Upper half of a 120 ml water tank that hangs behind and under a round floor robot. Datum: body axis and floor, x rearward.

The body's wall has radius 145 above z 21.5 and slopes in to radius 134 at its flat underside, z 13. Air slots in the wall start at y 108, so stay inside ±107, within radius 172 and below z 37.

Two chassis hooks carry the tank. Each leaves a channel at y ±84.7 to ±88.5, z 11.0 to 13, x 76 to 97, whose last 6 mm flare 2 outward and 1 down. Sprung cones at (73, ±70) reach down to z 11.9 as detents. The user slides the tank on blind from behind.

A lower half, reaching under the chassis to x 66, is welded on at z 10.5. A silicone plug closes the filler: its stub is an 11.7 x 7.7 oval, its head with pull tab 24.5 long and 10 wide. Air must follow the water out. The level should be visible. 100,000 a year.

The tank wraps the tail: a hollow face 0.3 to 1 mm off the body, an outer wall at radius 164, parallel ends at y ±105, top at z 34.5. From there a flat shelf runs forward under the chassis at z 12.7.

Injection-moulded ABS of a clear grade, tinted blue, from a polished mould, shows the water and welds to a like lower half. Walls are 1.5 mm. Under the filler's oval recess the roof steps down as an oval too, 36 x 20: a rectangle would leave four corners 3 mm thick, twice the wall, which can sink in the polished top. The oval ends 1.5 mm beyond the recess and leaves about 2 mm round the recess's ends. The rim between recess and hollow face is thicker, 2.4 mm at the recess's middle and 2.9 mm near its ends, where the core has no room; it can still sink a little, so look there on the first mouldings. The oval's sides run into the tank's walls; at 17.5 wide it would leave a slit of 0.1 to 0.4 mm beside the hollow one, and so a knife edge on the core. The part is open at z 10.5, so the core draws straight down.

Runners 3 wide and 1.5 thick stand out beside the shelf at y 85 to 88, with 0.2 mm under them in the hooks. Their front ends taper over 6 mm, so they find the flared channels blind, and are full where the hooks begin at x 76; a taper of 8 mm would reach 2 mm into the hooks. Dimples 0.9 deep take the detent cones.

The filler is an 11 x 7 oval, so the plug's stub is squeezed. It lies in a recess 33 x 14.5 and 1.5 deep, which shelters most of the head and leaves room for a fingernail at the tab. A 1 mm vent beside it lets air in. Low ribs on top give grip.

The model, in build123d:

```python
"""Tank top."""

from functools import cache
from math import cos, radians, sin, tan
from build123d import *

DRAFT = 1.0
RIB_DRAFT = 0.6
BODY_R = 145.0
UNDER_Z, UNDER_R = 13.0, 134.0  # flat of the underside
TANK_R, TANK_HALF, TANK_END_X, TANK_TOP_Z, TANK_Z, TANK_WALL = 164.0, 105.0, 102.0, 34.5, 9.0, 1.5
TANK_SEAM_Z, SHELF_Z = TANK_Z + TANK_WALL, UNDER_Z - 0.3
SHELF_X = 66.0
SHELF_HALF = 85.0
FILLER_R, FILLER_ANGLE, FILLER_DEPTH = 154.7, -8.0, 1.5
PLUG_AT = (-6.0, 0)
FILLER_HOLE = (11.0, 7.0)
GRIP_X, GRIP_Y = 146.5, 50.5
TANK_VENT, TANK_VENT_D = (154.0, -40.3), 1.0
CLICK_X = 73.0
CLICK_Y = 70.0
RUNNER_X, RUNNER_W, RUNNER_TAPER, RUNNER_TIP = 70.0, 3.0, 6.0, 0.6
FAR = 200.0
CUT = Mode.SUBTRACT


def polar(r, angle, centre=(0, 0)):
    return centre[0] + r * cos(radians(angle)), centre[1] + r * sin(radians(angle))


def facing_up(edges):
    face = Face(Wire(edges))
    return face if face.normal_at().Z > 0 else -face


def outline(*corners):
    """A face through corners (x, y), or (x, y, radius) where they are rounded."""
    points, turns, edges = [Vector(c[0], c[1]) for c in corners], [], []
    for k, corner in enumerate(corners):
        p, r = points[k], corner[2] if len(corner) > 2 else 0
        u, v = (points[k - 1] - p).normalized(), (points[(k + 1) % len(points)] - p).normalized()
        half = radians(u.get_angle(v)) / 2
        turns.append((p + u * (r / tan(half)), p + (u + v).normalized() * (r / sin(half) - r), p + v * (r / tan(half))) if r else (p,))
    for k, turn in enumerate(turns):
        if (turn[0] - turns[k - 1][-1]).length > 1e-6:
            edges.append(Edge.make_line(turns[k - 1][-1], turn[0]))
        if len(turn) == 3:
            edges.append(Edge.make_three_point_arc(*turn))
    return facing_up(edges)


def panel(x0, x1, y0, y1, r=0):
    return outline((x0, y0, r), (x1, y0, r), (x1, y1, r), (x0, y1, r))


def centred(length, width, r=0, at=(0, 0)):
    return panel(at[0] - length / 2, at[0] + length / 2, at[1] - width / 2, at[1] + width / 2, r)


def oval(length, width, at=(0, 0)):
    return centred(length, width, width / 2, at)


def disc(d, at=(0, 0)):
    return Face(Wire.make_circle(d / 2, Plane((*at, 0))))


def symmetric(*corners):
    """An outline from its corners on the +y side."""
    return outline(*corners, *[(c[0], -c[1], *c[2:]) for c in corners[::-1] if c[1]])


def drafted(sketch, z0, z1, angle=DRAFT):
    """The sketch extruded from z0 to z1, its walls leaning in toward z1."""
    way = 1 if z1 > z0 else -1
    solid = Solid.extrude(sketch.face().translate((0, 0, z0)), (0, 0, z1 - z0))
    walls = [f for f in solid.faces() if abs(f.normal_at().Z) < 0.5]
    return solid.draft(walls, Plane((0, 0, z0), z_dir=(0, 0, way)), angle) if angle else solid


def straight(sketch, z0, z1):
    return drafted(sketch, z0, z1, 0)


def turned(*profile, at=(0, 0)):
    """A profile of (r, z) corners revolved about an upright axis."""
    return Solid.revolve(Plane.XZ * outline(*profile), 360, Axis.Z).moved(Location((*at, 0)))


def post(d, root, tip, at=(0, 0), angle=RIB_DRAFT, lead=0):
    """A boss, peg or core pin: d across at its tip and thicker toward its root; lead chamfers the tip."""
    back = tip + (lead if root > tip else -lead)
    end = [(d / 2, back), (d / 2 - lead, tip)] if lead else [(d / 2, tip)]
    return turned((0, root), (d / 2 + abs(tip - root) * tan(radians(angle)), root), *end, (0, tip), at=at)


def pilot(d, mouth, end, at=(0, 0), lead=0.3, angle=RIB_DRAFT):
    """A cored hole with a lead-in at its mouth."""
    way, narrow = 1 if end > mouth else -1, (abs(end - mouth) - lead) * tan(radians(angle))
    return turned((0, mouth), (d / 2 + lead, mouth), (d / 2, mouth + way * lead), (d / 2 - narrow, end), (0, end), at=at)


def both(*shapes):
    """The shapes and their mirror images on the left side."""
    return [*shapes, *[s.mirror(Plane.XZ) for s in shapes]]


def radial(angle):
    """Sketch plane that looks at the body from outside: x along the wall, y up, z the radius."""
    return Plane((0, 0, 0), x_dir=(*polar(1, angle + 90), 0), z_dir=(*polar(1, angle), 0))


LEFT = radial(-90)


def tank_plan(inset):
    """The tank seen from above: an arc with parallel ends, and a shelf that reaches under the chassis."""
    plan = (symmetric((SHELF_X + inset, SHELF_HALF - inset, 5 - inset), (TANK_END_X + inset, SHELF_HALF - inset), (TANK_END_X + inset, TANK_HALF - inset), (FAR, TANK_HALF - inset)) & disc(2 * (TANK_R - inset))).face()
    return plan.fillet_2d(3.5 - inset, [v for v in plan.vertices() if v.X > TANK_END_X + 10 and abs(v.Y) > SHELF_HALF])


def tank_form(inset):
    low, top, shelf = TANK_SEAM_Z, TANK_TOP_Z - inset, SHELF_Z - inset
    ring = turned((0, low), (FAR, low), (FAR, top), (BODY_R + 0.5 + inset, top, 0 if inset else 0.4), (BODY_R + 0.3 + inset, 20.6 - inset / 2), (UNDER_R + 0.2 + inset / 3, shelf), (0, shelf))
    return ring & drafted(tank_plan(inset), low, TANK_TOP_Z + 1)


def filler_place():
    return Location((*polar(FILLER_R, FILLER_ANGLE), 0), FILLER_ANGLE + 90)


@cache
def make_tank_top():
    seat = TANK_TOP_Z - FILLER_DEPTH
    with BuildPart() as tank:
        add(tank_form(0))
        add(tank_form(TANK_WALL) - filler_place() * drafted(oval(36, 20), TANK_TOP_Z, seat - TANK_WALL, 20), mode=CUT)  # the roof steps down under the filler's recess
        add([filler_place() * drafted(oval(33, 14.5), TANK_TOP_Z + 0.1, seat, 15), filler_place() * straight(oval(*FILLER_HOLE, PLUG_AT), seat - 3, seat + 1),
             pilot(TANK_VENT_D, TANK_TOP_Z, TANK_TOP_Z - TANK_WALL - 0.5, TANK_VENT, 0.2)], mode=CUT)  # filler and vent
        fork = panel(GRIP_X - 12, GRIP_X + 4.5, GRIP_Y - 4.5, GRIP_Y + 4.5, 4) - panel(GRIP_X - 20, GRIP_X + 3.3, GRIP_Y - 3.3, GRIP_Y + 3.3, 2.9) + panel(GRIP_X + 4, GRIP_X + 8, GRIP_Y - 0.6, GRIP_Y + 0.6)
        marks = (fork + oval(9, 1.8, (GRIP_X - 4, GRIP_Y))) - disc(2 * BODY_R + 3) & disc(2 * TANK_R - 3)
        add(both(*[straight(f, TANK_TOP_Z - 0.5, TANK_TOP_Z + 0.6) for f in marks.faces()]))  # U-shaped grip ribs
        knee, end, edge, under = RUNNER_X + RUNNER_TAPER, TANK_END_X + 1, SHELF_HALF + RUNNER_W, SHELF_Z - TANK_WALL
        plan = outline((RUNNER_X, SHELF_HALF - 1), (end, SHELF_HALF - 1), (end, edge), (knee, edge))
        side = outline((RUNNER_X, SHELF_Z), (RUNNER_X, SHELF_Z - RUNNER_TIP), (knee, under), (end, under), (end, SHELF_Z))
        add(both(straight(plan, under, SHELF_Z) & LEFT * straight(side, -FAR, 0)))  # runners with pointed ends
        add(both(post(5, SHELF_Z - 1, TANK_SEAM_Z + 0.2, (CLICK_X, CLICK_Y), 45)))
        add(both(post(2.2, SHELF_Z + 0.2, SHELF_Z - 0.9, (CLICK_X, CLICK_Y), 45)), mode=CUT)  # dimples for the click tongues
    return tank.part


result = make_tank_top()
```
